- Lets a drone's landing leg be screwed on and off by hand.
- Datum: leg axis, zero at the mouth of the hole in the plastic body, plus into the body; mm.
- Body: Ø26.3 hole, 21.5 deep, for a bonded joint. A Ø4 x 40 pin crosses hole and socket at +10.
- Leg tube: Ø22, entering to +14.5. Slots in its end, 4.2 wide, straddle the pin.
- A Ø27.6 flange on the leg comes to rest at −17.
- A hand nut behind that flange pulls it home on an M30 x 1.5 thread, 11 long, from −17.
- Worst landing: all 9.2 kg on one foot, 107 to the side of the datum.
- Wet, gritty. 200 a year.

90 N at 107 mm makes 9.6 N m, and plastic threads would wear and creep under that, so the socket is turned in 6061-T6 and anodised. Thread and bore come from one chucking, which keeps the leg straight when the nut pulls it up.

The spigot is 26 mm across with a 22.2 mm bore. Its section modulus is 808 mm³, so the landing load gives 12 MPa, and a hard bump of three times that is still harmless. A 32 mm collar rests on the body's face and passes the landing push into it, so the glue isn't sheared.

The front face at −17 is the leg's seat. The thread runs 12 mm back from it to a relief groove, one millimetre more than the nut uses. The cross hole is 3.98 mm, a light press on the pin. That pin locks the socket into the body and, through the tube's slots, keeps the leg from turning.

The model, in CadQuery:

```python
"""Leg socket. The leg's axis is z, plus into the body; the brief's zero, the mouth of the body's hole, is at z = 253."""

import cadquery as cq

LEG_SOCKET = ([(14, 236), (15, 237), (15, 248), (13.9, 248), (13.9, 251), (16, 251), (16, 253), (13, 253), (13, 273.5), (12.5, 274)],
              [(11.6, 236), (11.1, 236.6), (11.1, 274)])
LEG_PIN = (4, 40, 263)

outer, inner = LEG_SOCKET
socket = (
    cq.Workplane("XZ")
    .polyline(outer + inner[::-1])
    .close()
    .revolve(360, (0, 0, 0), (0, 1, 0))
)

bore = (
    cq.Workplane("XZ", origin=(0, 0, LEG_PIN[2]))
    .circle((LEG_PIN[0] - 0.02) / 2)
    .extrude(LEG_PIN[1] / 2, both=True)
)

result = socket.cut(bore)
```
